The face of a door lock is rubbed by keys and wetted by rain every day. This part covers the soft cast core there and is what the user sees.

- The core's head is 15.6 mm across and 2.2 mm high, with edges rounded to 0.6 mm. Below it is a 14 mm collar, 1 mm high.
- A dish in the head narrows from 6.5 to 2.5 mm diameter and is 1 mm deep.
- The head turns in a mouth that narrows to 16.9 mm, above a shoulder 3.2 mm below the head's face.
- The key's shoulder, 8.8 × 2 mm, must pass through and stop on the core itself. The key has a groove 2 mm wide and 0.7 mm deep in one side, its middle 0.8 mm off the key's middle towards the uncut edge.
- The part must stay on without loose fasteners.
- Yearly need: 100,000.

Stainless 304 sheet, 0.3 mm thick, resists both scraping and rain and needs no plating that a key could wear through. It is blanked, drawn over the head's shape and pierced.

The outside comes to 16.2 mm, which leaves about 0.3 mm all round in the mouth. The sheet follows the dish, so a key's tip slides towards the middle. The bend into the skirt is 0.6 mm inside, twice the thickness, to draw without cracking.

The opening is 9.2 × 2.2 mm, with a rib for the key's groove. The shoulder passes with 0.2 mm at each end and lands on the core, so the thin sheet does not set the key's depth.

The skirt is rolled under the head to 14.2 mm diameter, just clear of the collar, and ends 0.7 mm above the shoulder below. That holds the cap with no further piece. Only the crimp's friction and the key keep it from turning.

The model, in OpenSCAD:

```openscad
// Cap.

$fn = 96;

PLAY = 0.2; // between the key and its opening, both sides together; twice this along the length
CAP_D = 16.2;
CAP_T = 0.3;
CAP_BEND = 0.6;
CAP_LIP_D = 14.2; // rolled under the head
DISH_D = 6.5;
DISH_FLOOR_D = 2.5;
DISH_DEPTH = 1;
HEAD_D = CAP_D - 2 * CAP_T;
HEAD_H = 2.2;
KEY_T = 2;
SHOULDER_W = 8.8;
FLUTE_W = 2;
FLUTE_DEPTH = 0.7;
FLUTE_AT = 0.8;

// The arc of radius r that rounds corner p between its neighbours a and b.
function bend(a, p, b, r) =
    let (
        u = (a - p) / norm(a - p),
        v = (b - p) / norm(b - p),
        half = acos(u * v) / 2,
        centre = p + (u + v) / norm(u + v) * r / sin(half),
        from = p + u * r / tan(half) - centre,
        to = p + v * r / tan(half) - centre,
        start = atan2(from[1], from[0]),
        sweep = sign(cross(from, to)) * (180 - 2 * half),
        steps = ceil(abs(sweep) / 7.5)
    )
    [for (i = [0:steps]) centre + r * [cos(start + sweep * i / steps), sin(start + sweep * i / steps)]];

// A polygon of [x, y, corner radius] points.
module rounded_polygon(points) {
    n = len(points);
    xy = [for (p = points) [p[0], p[1]]];
    polygon([
        for (i = [0:n - 1])
            each points[i][2] > 0
                ? bend(xy[(i + n - 1) % n], xy[i], xy[(i + 1) % n], points[i][2])
                : [xy[i]]
    ]);
}

// The key's section with play; the ward runs in the key's groove.
module keyway(length) {
    difference() {
        offset(r = 0.3) offset(delta = -0.3)
            square([length, KEY_T + PLAY], center = true);
        translate([FLUTE_AT, FLUTE_DEPTH - KEY_T - PLAY / 2])
            square([FLUTE_W - PLAY, KEY_T], center = true);
    }
}

// The cap's sheet: dish, face, skirt and rolled rim.
module cap_shell() {
    slope = atan2(DISH_DEPTH, (DISH_D - DISH_FLOOR_D) / 2);
    shift = CAP_T * tan(slope / 2);
    // the dish's floor bends up, every other corner bends down
    inner = [
        [0, -DISH_DEPTH, 0],
        [DISH_FLOOR_D / 2, -DISH_DEPTH, CAP_BEND],
        [DISH_D / 2, 0, CAP_BEND],
        [HEAD_D / 2, 0, CAP_BEND],
        [HEAD_D / 2, -HEAD_H, CAP_BEND],
        [CAP_LIP_D / 2, -HEAD_H, 0],
    ];
    outer = [
        [0, CAP_T - DISH_DEPTH, 0],
        [DISH_FLOOR_D / 2 - shift, CAP_T - DISH_DEPTH, CAP_BEND - CAP_T],
        [DISH_D / 2 - shift, CAP_T, CAP_BEND + CAP_T],
        [CAP_D / 2, CAP_T, CAP_BEND + CAP_T],
        [CAP_D / 2, -HEAD_H - CAP_T, CAP_BEND + CAP_T],
        [CAP_LIP_D / 2, -HEAD_H - CAP_T, 0],
    ];

    rotate_extrude()
        rounded_polygon(concat(inner, [for (i = [len(outer) - 1:-1:0]) outer[i]]));
}

// the key's shoulder passes it, and stops on the core
module slot() {
    linear_extrude(2 * HEAD_H, center = true)
        keyway(SHOULDER_W + 2 * PLAY);
}

difference() {
    cap_shell();
    slot();
}
```
